A robot cell of 290 kg is moved by pallet truck, all but its conveyor. This part lines one of the two ways through its plinth, so that the fork lifts the cell's bed plate and touches nothing else.

- Fork: 160 mm wide, 85 mm high, up to 22 mm off the opening's middle.
- The plinth's side sheets have an opening for it, 238 mm wide and 90 mm high from the floor. Their inner faces are 578 mm apart.
- The bed plate, 12 mm thick, lies with its underside 95 mm above the floor and rests on this part when the cell stands.
- Load: at most half the cell, 1.4 kN, upward from the fork; downward from the bed up to 2.7 kN, as the arm's 420 N m rocks the bed on the two ways, 337 mm apart.
- The floor is hosed daily.

We need 60 a year.

The part has to fill the 5 mm between the opening's upper edge and the bed, carry the bed down to the floor, and leave the way for the fork free. One sheet of 5 mm does all three: a channel, open below, 238 x 90 mm inside and 578 mm long, to fit between the side sheets. I laser-cut it and bend it twice; three separate plates would need two more welds along the whole length.

The inside radius is 7 mm. Even 22 mm off the middle the fork stays 17 mm from the wall, so the rounded corners are not in its way. Standing, the two legs carry 2.7 kN on 2 x 5 x 578 mm, about 0.5 MPa. Lifting, the fork presses the roof flat against the 12 mm bed, which does the bending work. It is 304 because water stands on that floor, and it is welded to bed and sides.

The part in OpenSCAD (millimetres):

```openscad
// Fork tunnel.

$fn = 96;

PLINTH_W = 584;
DECK_T = 3;
FORK_W = 238;
FORK_H = 90;
TUNNEL_T = 5;
TUNNEL_R = 7;
BED_Z = FORK_H + TUNNEL_T;
eps = 0.01;

// An upright section from y = foot to y = h, with its top corners rounded to r.
module arch(w, h, r, foot = 0) {
    hull() {
        translate([-w / 2, foot])
            square([w, h - r - foot]);
        for (x = [-1, 1])
            translate([x * (w / 2 - r), h - r])
                circle(r);
    }
}

// The section of bent sheet: TUNNEL_R is the inside radius.
module section() {
    difference() {
        arch(FORK_W + 2 * TUNNEL_T, BED_Z, TUNNEL_R + TUNNEL_T);
        arch(FORK_W, FORK_H, TUNNEL_R, foot = -eps);
    }
}

rotate([90, 0, 0])
    linear_extrude(PLINTH_W - 2 * DECK_T, center = true)
        section();
```
